- Covers a hole in the upright wall of a truck's fork and carries a grease nipple, M8x1 with 5.5 mm of thread, at its centre.
- Behind most of them sits a bronze guide of 40 diameter, flush with the wall's outer face, which steadies a lifting beam sideways.
- On a 1.5% cross-slope the beam and its 20.5 t push outward with 20,500 × 9.81 × 0.015 = 3 kN. The cap must hold the guide in.
- The wall is 20 thick and can be tapped round the hole.
- The fork passes table legs 40 mm away. The nipple stands 10.5 proud of the cap, and at least 15 mm must stay free.
- Rain, dust and knocks. 72 a year.

This is a lid that also acts as a thrust plate. A disc of 6 mm S355, 80 in diameter, is enough. Its centre takes the nipple's whole thread, and with the nipple the whole stands 16.5 proud, so 23.5 mm stay free to the table's legs.

Six M5 screws on a 60 circle share the 3 kN, 0.5 kN each. At that radius their threads in the wall keep 7.5 mm of metal to the guide's hole, and the heads keep 4.4 mm to the disc's rim. They are countersunk, so nothing but the nipple stands proud of the disc.

The blank is cut from plate, then countersunk and tapped.

The part in CadQuery (millimetres):

```python
"""Grease cap."""

import cadquery as cq

CLEARANCE = {3: 3.2, 5: 5.5, 6: 6.6, 8: 9, 10: 11, 12: 13.5, 16: 17.5, 20: 22}  # ISO 273
SINK = 2.24  # countersink across, in thread diameters, ISO 10642
CAP_D, CAP_T, CAP_PCD, CAP_SCREWS = 80, 6, 60, 6
NIPPLE_THREAD = 8  # M8x1, DIN 71412


result = (
    cq.Workplane("XY")
    .circle(CAP_D / 2)
    .circle(NIPPLE_THREAD / 2)
    .extrude(CAP_T)
    .faces(">Z")
    .workplane(origin=(0, 0, CAP_T))
    .polarArray(CAP_PCD / 2, 0, 360, CAP_SCREWS)
    .cskHole(CLEARANCE[5], SINK * 5, 90)
)
```
